The rotor of an 8-pole servo motor needs a core 50 mm long that carries half of a pole's 1.14 mWb round between neighbouring magnets.

The core is pressed hot on a 50.06 mm shaft, which has one keyway, 6 mm wide, with its floor 22 mm from the axis. The magnets are glued round the core. Their inside is an arc of 42 mm radius, and they are 29 mm wide with parallel sides. Eight make a row, evenly spaced. There are two rows, each 25 mm long, and the second is turned by 7.5° against the first to smooth the torque. The glue needs something to hold the magnets in place while it cures.

Top speed is 3,000 r/min. Twelve thousand rotors are built a year.

The flux ripples as the poles pass the stator's teeth, so thin sheet keeps the losses down, and the number asks for a progressive die. I use 0.5 mm M400-50A, 100 sheets a core, or 1.2 million a year.

One sheet serves both magnet rows. Its key tab stands 3.75° off a pole's centre, half of the 7.5°. Turn half of the stack over, and its poles move 3.75° the other way. A second die is saved, and the angle between the rows comes from the die.

The tab is 5.8 mm wide and reaches 2.5 mm inward, so it locates in the keyway without touching its floor. The 50 mm bore grips the shaft by 0.06 mm, and that grip carries the torque.

Outside, the sheet is 84 mm across. Eight ribs, 3 mm wide and 0.8 high, stand in the 3.4 mm gaps between magnets and space them while the glue cures. The 17 mm of iron between bore and magnets carries 0.57 mWb / (17 x 50 x 0.97) = 0.7 T, far from saturation.

The part in CadQuery (millimetres):

```python
"""Rotor lamination."""

import cadquery as cq

core_seat_d = 50
tab_w = 6
tab_depth = 3
sheet_t = 0.5
poles, skew, core_d, pole_rib = 8, 7.5, 84, (1.6, 3)


def rotor_sheet():
    """The key tab stands half the skew off a pole, so the sheets that are turned over carry the second magnet row."""
    rib = cq.Sketch().rect(*pole_rib).vertices().fillet(0.3)
    ribs = (
        cq.Workplane("XY")
        .polarArray(core_d / 2, 180 / poles + skew / 2, 360, poles)
        .placeSketch(rib)
        .extrude(sheet_t)
    )
    tab = (
        cq.Workplane("XY")
        .center(0, core_seat_d / 2)
        .rect(tab_w - 0.2, 2 * tab_depth - 1)
        .extrude(sheet_t)
        .edges("|Z")
        .fillet(0.5)
    )
    return (
        cq.Workplane("XY")
        .circle(core_d / 2)
        .circle(core_seat_d / 2)
        .extrude(sheet_t)
        .union(ribs)
        .union(tab)
    )


result = rotor_sheet()
```
